Two of these walls, one left and one right, close the flat body of a vacuum gate valve and guide the carrier that moves its gate. Each is 475 mm high and joins 4 mm front and rear panels, whose outer faces are 48 mm apart and whose edges lie 108 mm from the body's centreline, a top wall 220 mm wide, and a bonnet flange at the foot; the joints must be vacuum-tight without trapped gas. The carrier's edge runs 103.5 mm from the centreline, and its 19 mm wheels, 10 mm wide with their guide washers, run 98.3 mm from it and 5.5 mm in front of the mid-plane, between 67 and 425 mm above the foot, pressing sideways with up to 27.8 N·m / 0.182 m = 153 N in 1e-8 mbar after bakes at 150 °C, for a yearly need of 600.

Wall and wheel track are milled as one piece from 304 bar, so no rail has to be fastened inside the vacuum.

- **Section.** A channel with a 5 mm web. Its lips are 4 mm thick and 2 mm long, so they butt against the panels and can be welded right through. The outer corners have a 5 mm radius, which still leaves 4 mm of metal at the inside corner.
- **Track.** The rail stands 5 mm high, 1.5 mm from the carrier's edge. Its groove is 3.5 mm deep and 10.6 mm wide. That gives each wheel 0.7 mm to the floor and 0.3 mm to each flank, as room for weld shrinkage and twist.
- **Length.** The rail is 425 mm long and stops 25 mm short of both ends, clear of the end seams and still beyond the wheels' travel.
- **One part for both sides.** The rail is centred lengthwise, so the same wall turned end for end fits opposite.

CAD program (OpenSCAD, mm):

```openscad
// Side wall, drawn as the right one. x = 0 is the web's inner face, 110 mm from the body's centreline, and +x points outward;
// y = 0 is the body's mid-plane, with the front toward -y; z = 0 is at mid-height, 237.5 mm above the foot.

$fn = 96;

BODY_T = 48;
BODY_H = 475;
BODY_R = 5;
PANEL_T = 4;
WEB_T = 5;
LIP = 2;
ROOM_T = BODY_T - 2 * PANEL_T;
RAIL_H = 5;
RAIL_W = 16;
RAIL_L = BODY_H - 50;  // the rail with the track keeps clear of every seam
SEAT_Y = -9.6;
SUPPORT_Y = 19.5;
GATE_T = 6.3;
COUNTER_T = 4.5;
CARRIER_T = 12;
STAND_OFF = 0.3;  // only the seal touches the seat, also when the vacuum draws the flanges together
GATE_Y = SEAT_Y + STAND_OFF + GATE_T;
COUNTER_Y = SUPPORT_Y - COUNTER_T;
PACK_Y = (GATE_Y + COUNTER_Y) / 2;
CARRIER_Y = PACK_Y - CARRIER_T / 2;
SPOT_DEPTH = 0.5;
SPOT_Y = CARRIER_Y + SPOT_DEPTH;
WHEEL = [6, 19, 6];
WHEEL_COLLAR = [9, 1];
GUIDE_T = 2;
WHEEL_SET = WHEEL[2] + 2 * GUIDE_T;
FLANK_PLAY = 0.3;
TRACK_W = WHEEL_SET + 2 * FLANK_PLAY;
TRACK_DEPTH = 3.5;
TRACK_Y = SPOT_Y - WHEEL_COLLAR[1] - WHEEL_SET / 2;
eps = 0.01;

module profile() {
    difference() {
        intersection() {
            translate([-LIP, -BODY_T / 2])
                square([WEB_T + LIP, BODY_T]);
            // only the outer corners are round: the other two lie beyond the lips
            offset(r = BODY_R) offset(delta = -BODY_R)
                translate([-LIP - BODY_R, -BODY_T / 2])
                    square([WEB_T + LIP + BODY_R, BODY_T]);
        }
        translate([-LIP - eps, -ROOM_T / 2])
            square([LIP + eps, ROOM_T]);
    }
}

module rail() {
    difference() {
        translate([-RAIL_H, TRACK_Y - RAIL_W / 2, -RAIL_L / 2])
            cube([RAIL_H + eps, RAIL_W, RAIL_L]);
        translate([-RAIL_H - eps, TRACK_Y - TRACK_W / 2, -RAIL_L / 2 - eps])
            cube([TRACK_DEPTH + eps, TRACK_W, RAIL_L + 2 * eps]);
    }
}

union() {
    linear_extrude(height = BODY_H, center = true)
        profile();
    rail();
}
```
